- Rotor body of a switchable magnetic base: it holds three magnets and leads their flux to the steel housing around it.
- Datum: pivot axis and the sole's top face (z = 0); angles from the lever's direction.
- Magnets: 12 mm across, 5 mm high, on radius 14 mm at 60°, 180° and 300°, lower faces at z = 0.35. Each sends about 1.1 T through a 94 mm² pole.
- Thrust bearing: 10 mm across, top at z = 4, loaded with 140 N.
- Lever below: from z = 0.25 to 2.75, held by M3 screws on radius 16 mm at 0°, 120° and 240°.
- Centring bush: 7 mm across, 2 mm long, with a 10 × 1 mm flange whose top lies at z = 7.25. A 10 mm screw head sits above it.
- Ball plunger: M4, 9 mm long, on radius 18.5 mm at 145°, nose at z = 0.25.
- Housing pocket: 46 mm across, ceiling at z = 10.5.
- Quantity: 400 a year.

Two depths decide whether this base grips and still turns. The bearing seat is 1.25 mm deep, which puts the underside at z = 2.75. The magnet seats are 2.6 mm deep, so 5 mm magnets end 0.35 mm above the sole. The underside and bearing seat are turned in one chucking to hold that gap; the magnet seats are milled afterwards.

Free-cutting steel machines easily and carries flux. Behind each magnet 3.9 mm remains: 1.1 T × 94 mm² through an edge of π × 12.2 × 3.9 = 149 mm² averages 0.7 T, under half of what saturates the steel. The 45 mm disc leaves a gap of only 0.5 mm to the housing for the flux to cross.

The disc is 6.5 mm thick, so the 9 mm plunger just fills disc and lever together. The bearing seat is 10.5 mm across and leaves centring to the bush in its 7 mm bore. An 11 mm recess on top takes the bush's flange and most of the screw head. Nickel protects the surface.

The part in FreeCAD (millimetres):

```python
"""Magnet carrier. Origin: on the pivot axis, in the underside, 2.75 above the sole."""

import math
import FreeCAD as App
import Part
from FreeCAD import Vector

M3 = 3
M4 = 4
EDGE = 0.3
MAGNETS = 3
MAGNET_H = 5
MAGNET_CIRCLE_R = 14
AIR_GAP, LEVER_GAP = 0.35, 0.25  # of the magnets and of the lever, over the sole
ROTOR_D, CARRIER_H = 45, 6.5
ROTOR_SCREW_R, MAGNET_SEAT_D, LEVER_PLAY = 16, 12.2, 0.5
LEVER_T = 2.5
MAGNET_SEAT_DEPTH = AIR_GAP + MAGNET_H - LEVER_GAP - LEVER_T
PIVOT_BUSH_D = 7
PIVOT_RECESS_D = 11
PIVOT_BUSH_Z = 3.5
BEARING_D = 10
BEARING_H = 4
BEARING_SEAT_D, BEARING_SEAT_DEPTH = BEARING_D + LEVER_PLAY, BEARING_H - LEVER_GAP - LEVER_T
PLUNGER_R = 18.5
PLUNGER_ANGLE = 145


def polar(radius, angle):
    return radius * math.cos(math.radians(angle)), radius * math.sin(math.radians(angle))


def ring(radius, start):
    return [polar(radius, start + 360 * k / MAGNETS) for k in range(MAGNETS)]


def drilled(shape, points, d, depth, z=0):
    for x, y in points:
        shape = shape.cut(Part.makeCylinder(d / 2, depth, Vector(x, y, z)))
    return shape


MAGNET_SEATS = ring(MAGNET_CIRCLE_R, 180)
ROTOR_SCREWS = ring(ROTOR_SCREW_R, 0)
PLUNGER_SEAT = polar(PLUNGER_R, PLUNGER_ANGLE)

# the magnets' back iron
carrier = Part.makeCylinder(ROTOR_D / 2, CARRIER_H)
carrier = carrier.makeChamfer(EDGE, [e for e in carrier.Edges if isinstance(e.Curve, Part.Circle)])
carrier = drilled(carrier, [(0, 0)], PIVOT_BUSH_D, CARRIER_H)
carrier = drilled(carrier, [(0, 0)], PIVOT_RECESS_D, CARRIER_H - PIVOT_BUSH_Z, PIVOT_BUSH_Z)
carrier = drilled(carrier, [(0, 0)], BEARING_SEAT_D, BEARING_SEAT_DEPTH)  # its floor sets the air gap
carrier = drilled(carrier, MAGNET_SEATS, MAGNET_SEAT_D, MAGNET_SEAT_DEPTH)
carrier = drilled(carrier, ROTOR_SCREWS, M3, CARRIER_H)
carrier = drilled(carrier, [PLUNGER_SEAT], M4, CARRIER_H)

result = carrier
Part.show(result)
```
